Each of the two concave mirrors in a spectrophotometer, 25 mm across and 5 mm thick at the centre, needs a cell that can be tilted half a degree and moved for focus from outside the housing. Measured back from the mirror's face, the housing wall begins at 24 mm and ends at 27 mm, in a bay 31 mm wide; three countersunk M3 x 20 screws come through it on a 19 mm circle. A spring 12 mm across pushes the cell away from the wall with about 40 N. The inside of the housing must not reflect stray light, and 6,000 cells are made yearly.

The three screws pull and the spring pushes, so the cell needs only threads, a spring seat and a mirror seat, all round one axis. That makes it a turned part, in aluminium 6061, anodised black.

It is 28 mm across. The mirror lies in a recess 25.1 mm wide and 1.5 mm deep, which centres it for gluing. Behind it, 8 mm of body holds the M3 threads. The screws engage about 6 mm and stop about 2 mm short of the glass.

A cup 12.2 mm wide and 3 mm deep keeps the spring central. An 8 mm bore runs through the middle.

The screws form a triangle 14.25 mm high. One turn of the single screw moves 0.5 mm and tilts the mirror 2 degrees, so half a degree is a quarter turn.

CAD program (FreeCAD, mm):

```python
"""Mirror mount. A cell: the mirror lies in its front, a spring in its back, and three screws draw it against that spring.

The cell's back is at z = 0, 13 mm behind the mirror's face, and z points toward the mirror.
"""

import FreeCAD as App
import Part
from FreeCAD import Vector
from math import cos, radians, sin


def polar(radius, angle, z=0):
    return Vector(radius * cos(radians(angle)), radius * sin(radians(angle)), z)


MIRROR_D = 25
MOUNT_D, MOUNT_T, MOUNT_RIM, MOUNT_BORE, MOUNT_CUP_D, MOUNT_CUP = 28, 8, 1.5, 8, 12.2, 3
HUB_PCD = 19
HUB_HOLES = [polar(HUB_PCD / 2, a) for a in (60, 180, 300)]

MIRROR_SEAT_D = MIRROR_D + 0.1

height = MOUNT_T + MOUNT_RIM
part = Part.makeCylinder(MOUNT_D / 2, height)
part = part.cut(Part.makeCylinder(MIRROR_SEAT_D / 2, MOUNT_RIM, Vector(0, 0, MOUNT_T)))
part = part.cut(Part.makeCylinder(MOUNT_CUP_D / 2, MOUNT_CUP))
part = part.cut(Part.makeCylinder(MOUNT_BORE / 2, height + 2, Vector(0, 0, -1)))
for p in HUB_HOLES:
    part = part.cut(Part.makeCylinder(1.5, height + 2, p - Vector(0, 0, 1)))

result = part.removeSplitter()
Part.show(result)
```
